Vacuum for a placement nozzle comes down through a hollow motor shaft. We need the turning connector between that shaft and a rotary hose fitting. Heights are above the motor's top face.

The shaft is 5 mm with a 2.5 bore and ends at 8. A flat 0.3 deep runs from 1.75 to 5.75. The fitting has an M5 stud 3 long and a gasket 7.4 across, which must seat at 20.5.

The connector also carries a sheet-metal vane whose upright leg is 3.5 wide and 5 high. The leg stands from 13 to 18, its inner face 3.3 from the axis, turned 35 degrees clockwise from the shaft's flat as seen from above.

A sensor body stands 5 from the axis between 7.3 and 20.7. Torque is at most 0.018 N m, vacuum 0.6 bar, and the nozzle's own bore is 1 mm. Make 1200 a year.

One small piece has to seal, thread and run true, so I turn it from C360 brass, which cuts and taps cleanly. It starts 1 above the motor and is 19.5 long, which puts the gasket's seat at 20.5.

The lower bore is 5.03 and 7 deep, so the shaft's end meets its floor. Sealant closes the joint, and an M3 set screw on the shaft's flat carries the torque. The screw needs thread, so the hub there is 10 across. It is only 5.5 high and ends below the sensor. Above it the tube is 7.5 across and passes the sensor with 1.25 to spare.

The top has an M5 thread 4.2 deep for the 3 mm stud. A 1.6 way joins the two bores, still wider than the nozzle's 1 mm.

A milled flat, 3.3 from the axis and 5 long, takes the vane's leg between its shoulders. It leaves 0.8 of wall beside the thread, so the vane is bonded, not screwed.

The model, in build123d:

```python
"""Air tube. Joins the motor's hollow shaft to the rotary fitting, and carries the index vane.

Its lower end is at z = 0, which is 1 above the motor's top face; the set screw points along x.
"""

from collections import namedtuple
from math import cos, radians, sin
from build123d import *

EDGE = 0.3  # broken edges and lead-ins
PITCH = {2: 0.4, 2.5: 0.45, 3: 0.5, 4: 0.7, 5: 0.8}
Stepper = namedtuple("Stepper", "side length front rear corner stack_corner holes screw pilot pilot_h "
                                "rotor yoke pole coil overhang bearing bearing_w")
TURN = Stepper(20, 36.5, 6, 6, 1, 1.4, 16, 2, 15, 1.5, 10, 17.4, 1.6, 4, 2, 9, 3)
SHAFT_D = 5
TURN_TAIL = 8
SLIDE_Z = 23
FOOT_T = 4
MOTOR_Z = SLIDE_Z + FOOT_T
INDEX_Z = 77.5
TUBE_Z, TUBE_L, TUBE_D, TUBE_HUB_D, TUBE_HUB_L = 64.5, 19.5, 7.5, 10, 5.5
TUBE_SEAT = MOTOR_Z + TURN.length + TURN_TAIL - TUBE_Z
SPINDLE_BORE = SHAFT_D + 0.03
STUD_D = 5
PORT_TAP = 4.2
PORT_DRILL = 5.5
TUBE_BORE = 1.6
INDEX_VANE_LEG = 5
INDEX_ANGLE = -35
INDEX_FLAT = 3.3  # the vane's leg lies on a flat this far from the axis, up against its shoulder
INDEX_VANE_H = INDEX_Z - TUBE_Z - 1
UP = (Align.CENTER, Align.CENTER, Align.MIN)


def radial(r, z, angle=0):
    """A place on a round piece, with its z pointing outward."""
    way = (cos(radians(angle)), sin(radians(angle)), 0)
    return Location(Plane((r * way[0], r * way[1], z), (0, 0, 1), way))


with BuildPart() as tube:
    Cylinder(TUBE_HUB_D / 2, TUBE_HUB_L, align=UP)
    Cylinder(TUBE_D / 2, TUBE_L, align=UP)
    chamfer(tube.edges().filter_by(GeomType.CIRCLE).group_by(SortBy.RADIUS)[-1], EDGE)
    with Locations((0, 0, TUBE_L)):
        Hole(TUBE_BORE / 2)
        CounterBoreHole((STUD_D - PITCH[STUD_D]) / 2, STUD_D / 2, PORT_TAP, PORT_DRILL)
    with Locations(Rotation(180, 0, 0)):
        CounterSinkHole(SPINDLE_BORE / 2, SPINDLE_BORE / 2 + EDGE, TUBE_SEAT, 90)
    with Locations(radial(0, TUBE_HUB_L / 2)):
        Cylinder(3 / 2, TUBE_HUB_D, align=UP, mode=Mode.SUBTRACT)
    with Locations(radial(INDEX_FLAT, INDEX_VANE_H + INDEX_VANE_LEG / 2, INDEX_ANGLE)):
        Box(INDEX_VANE_LEG, TUBE_D, 1, align=UP, mode=Mode.SUBTRACT)

result = tube.part
```
